Ten carved tulips decorate each painted chest, one in each of ten corners of its flat front fields, with the stem in the corner and the flower pointing diagonally into the field. Each corner lies between an upright pilaster standing 14 mm proud and either a moulding or the drawer front's own edge, and the flower must keep inside the field and within 75 mm of both sides. Knees, bedding and dusters brush past, so nothing may snag or chip; the shop carves with round router cutters and needs 600 a year.

Six hundred a year in ten different corners calls for one symmetrical flower that can be turned to fit any of them. It is routed from a thin pine board, with a flat back for glue and no undercuts, so it is carved from one side.

It is about 44 mm wide and 57 mm tall. At 8 mm thick it stays below the 14 mm pilasters, which take the knocks.

Sharp petals would break off, so the tips are rounded to 2.2 mm. That leaves room for the 2 mm round that runs along the upper edge and lets cloth slide over. The notch between the petals has a 1.7 mm radius, which a 3 mm cutter can reach. A 12 mm ball cutter sinks one hollow 2 mm deep up the middle; it gives the flower its shadow and leaves 6 mm of wood. Run out through the notch, the hollow would cut the round away there and leave a sharp edge about 9 mm across that can catch a duster and chip. The cutter's path therefore ends at y = 31, and the hollow stops 0.3 mm short of the round.

The part in OpenSCAD (millimetres):

```openscad
// Tulip.

$fn = 96;

CARVING_R = 2;
TIP_R = 2.2;  // blunt tips
ROOT_R = 1.7; // and round notches
TULIP_T = 8;
TULIP = [[0, -6, 7], [11, 11, 20], [14, 38, 50], [28, 67, TIP_R], [0, 37, ROOT_R]];
TULIP_CUTS = [[12, 2, [0, 13], [0, 31]]]; // stops short of the notch's rounded edge

corner_steps = $fn / 4; // facets around each corner
edge_steps = $fn / 8;   // facets over the rounded top edge

// A polygon with each corner [x, y, radius] rounded, drawn in by inset.
// The corners run counterclockwise.
function rounded(corners, inset = 0) = [
    for (i = [0 : len(corners) - 1])
        let (
            n = len(corners),
            before = corners[(i + n - 1) % n],
            corner = corners[i],
            after = corners[(i + 1) % n],
            radius = corner[2],
            u = [corner[0] - before[0], corner[1] - before[1]],
            v = [after[0] - corner[0], after[1] - corner[1]],
            heading = atan2(u[1], u[0]),
            turn = atan2(cross(u, v), u * v),
            side = sign(turn), // 1 at a tip, -1 at a notch
            along = [cos(heading), sin(heading)],
            left = [-along[1], along[0]],
            centre = [corner[0], corner[1]]
                - along * radius * tan(abs(turn) / 2)
                + left * side * radius
        )
        for (k = [0 : corner_steps])
            let (a = heading + turn * k / corner_steps)
            centre + (side * radius - inset) * [sin(a), -cos(a)]
];

function both_halves(corners) = concat(
    corners,
    [
        for (i = [len(corners) - 1 : -1 : 0])
            if (corners[i][0] != 0)
                [-corners[i][0], corners[i][1], corners[i][2]]
    ]
);

outline = both_halves(TULIP);
thickness = TULIP_T;
cuts = TULIP_CUTS;

// The outline as a plate, its top edge rounded by radius.
module carved_plate(corners, height, radius) {
    // [inset, z] of each ring, from the bottom up
    levels = concat(
        [[0, 0]],
        [
            for (k = [0 : edge_steps])
                let (a = 90 * k / edge_steps)
                [radius * (1 - cos(a)), height - radius + radius * sin(a)]
        ]
    );
    n = len(corners) * (corner_steps + 1);
    top = (len(levels) - 1) * n;

    points = [
        for (level = levels)
            for (p = rounded(corners, level[0]))
                [p[0], p[1], level[1]]
    ];
    sides = [
        for (j = [0 : len(levels) - 2])
            for (i = [0 : n - 1])
                let (a = j * n + i, b = j * n + (i + 1) % n)
                for (face = [[a, a + n, b + n], [a, b + n, b]])
                    face
    ];

    polyhedron(
        points = points,
        faces = concat(
            [[for (i = [0 : n - 1]) i]],
            sides,
            [[for (i = [n - 1 : -1 : 0]) top + i]]
        ),
        convexity = 6
    );
}

// The path of a ball cutter that sinks to depth.
module groove(ball, depth, start, end) {
    hull()
        for (p = [start, end])
            translate([p[0], p[1], thickness - depth + ball / 2])
                sphere(d = ball);
}

module ornament() {
    difference() {
        carved_plate(outline, thickness, CARVING_R);

        for (c = cuts)
            groove(c[0], c[1], c[2], c[3]);
    }
}

ornament();
```
